Design the input pinion for a robot's shoulder gearbox. Distances count from the motor's flange face.

The motor shaft is 32 mm thick and 50 mm long, with a 10 mm key. It gives 28 N m continuously and 66 N m at the peak, at up to 2,900 rpm. The pinion drives three wheels at once, spaced evenly at a radius of 63 mm. They have 51 teeth of module 2, a 20° pressure angle and a profile shift of −0.4, and their teeth lie from 161 to 173 mm. The step must be 4.25 to 1.

On the way the pinion passes through a 54 mm bore, which the wheels' cranks narrow to 36 mm from 80 to 132 mm. An oil seal for a 50 mm running surface sits 6 to 14 mm from the flange. Motor and pinion are pushed in together through this seal, teeth first. The teeth run in oil. Yearly need: 1,500.

51 / 4.25 gives 12 teeth. So few would be undercut at 20° without a shift of about 0.3; the +0.4 that matches the wheels avoids this. At 28 N m each mesh carries 28 / 3 / 0.012 = 780 N.

The steel is 16MnCr5, hobbed and then case-hardened for a hard flank on a tough core. The teeth are 16 mm wide, 2 mm beyond the wheels at each end.

The hub is 50 mm thick, so its ground outside is also the seal's track. A 30° lead-in at its front edge opens the lip during assembly, and the 29.6 mm toothed end passes without touching it. The 46 mm deep bore is 0.03 mm under the shaft, for a shrink fit besides the key. A recess at its floor lets the slotting tool run out.

A 20 mm neck bridges the distance to the teeth. It is just under their root, so the hob runs clear, and at 66 N m it bears 42 MPa in torsion.

CAD program (CadQuery, mm):

```python
"""Pinion 12. z = 0 is the face that the gearbox's flange is bolted to; the motor's flange face lies at z = -82, and the teeth point to +z."""

import math
import cadquery as cq

WARMED = 0.03  # a steel hub that is shrunk on a motor's shaft is this much under it
LEAD = 0.5  # lead-in chamfer
SEAL_LEAD = (1.3, 2.25)  # across and along: 30 degrees, where a seal has to pass


def polar(r, angle):
    return r * math.cos(math.radians(angle)), r * math.sin(math.radians(angle))


WIDER = 12  # the shoulder's gearbox has wider cycloid discs, pins and crank bearings, and is that much longer toward its motor
MOTOR_FACE = -70 - WIDER
MOTOR_SHAFT, MOTOR_STUB = 32, 50
PRESSURE = math.radians(20)
BACKLASH = 0.02
KEY, KEY_DEPTH = 10, 3.3  # DIN 6885 A: width, and depth in the hub


def flank(module, teeth, shift=0.0, count=5, dedendum=1.25, backlash=BACKLASH):
    """One flank from root to tip, as (radius, angle from the tooth's middle in radians)."""
    def involute(angle):
        return math.tan(angle) - angle

    pitch = module * teeth / 2
    base, root, tip = pitch * math.cos(PRESSURE), pitch + module * (shift - dedendum), pitch + module * (shift + 1)
    half = module * (math.pi / 2 + 2 * shift * math.tan(PRESSURE) - backlash) / (2 * pitch) + involute(PRESSURE)
    start = max(base, root)
    radii = [start + (tip - start) * k / (count - 1) for k in range(count)]
    curve = [(r, half - involute(math.acos(base / r))) for r in radii]
    return [(root, half)] * (root < base) + curve


def spur_outline(plane, module, teeth, shift=0.0):
    """An involute wheel with a tooth on +x."""
    side = flank(module, teeth, shift)
    wheel = plane
    for k in range(teeth):
        up, down = [[polar(r, 360 * k / teeth + way * math.degrees(a)) for r, a in side] for way in (-1, 1)]
        down.reverse()
        wheel = wheel.lineTo(*up[0]) if k else wheel.moveTo(*up[0])
        if len(side) > 5:
            wheel = wheel.lineTo(*up[1])
        wheel = wheel.spline(up[-4:], includeCurrent=True)
        wheel = wheel.lineTo(*down[0]).spline(down[1:5], includeCurrent=True)
        if len(side) > 5:
            wheel = wheel.lineTo(*down[-1])
    return wheel.close()


INPUT_MODULE = 2
INPUT_SHIFT = 0.4
INPUT_TEETH = 12
WHEEL_BOTTOM, WHEEL_TOP = 79, 91
PINION_HUB = 50

start, floor = MOTOR_FACE + 4, MOTOR_FACE + MOTOR_STUB
shoulder = floor + 12
bottom, top = WHEEL_BOTTOM - 2, WHEEL_TOP + 2
hub = PINION_HUB / 2
tip = INPUT_MODULE * (INPUT_TEETH + 2 + 2 * INPUT_SHIFT) / 2
neck = 20 / 2
bore = (MOTOR_SHAFT - WARMED) / 2
keyway_top = MOTOR_SHAFT / 2 + KEY_DEPTH
recess = keyway_top + 0.2  # the slotting tool runs out into this at the floor of a blind bore

# Its hub is keyed to the motor's shaft, and shrunk on it.
blank = (
    cq.Workplane("XZ")
    .polyline([
        (bore + LEAD, start),
        (hub - LEAD, start),
        (hub, start + LEAD),
        (hub, shoulder - SEAL_LEAD[1]),
        (hub - SEAL_LEAD[0], shoulder),
        (tip, shoulder),
        (tip, shoulder + 4),
        (neck, shoulder + 4),
        (neck, bottom),
        (tip, bottom),
        (tip, top - LEAD),
        (tip - LEAD, top),
        (0, top),
        (0, floor),
        (recess, floor),
        (recess, floor - 4),
        (bore, floor - 4),
        (bore, start + LEAD),
    ])
    .close()
    .revolve(360, (0, 0, 0), (0, 1, 0))
)

gaps = (
    spur_outline(cq.Workplane("XY", origin=(0, 0, bottom)), INPUT_MODULE, INPUT_TEETH, INPUT_SHIFT)
    .moveTo(0, 0)
    .circle(INPUT_MODULE * (INPUT_TEETH / 2 + 3))
    .extrude(top - bottom)
)

keyway = (
    cq.Workplane("XY", origin=(0, 0, start))
    .box(keyway_top, KEY, floor - start, centered=(False, True, False))
)

result = blank.cut(gaps).cut(keyway)
```
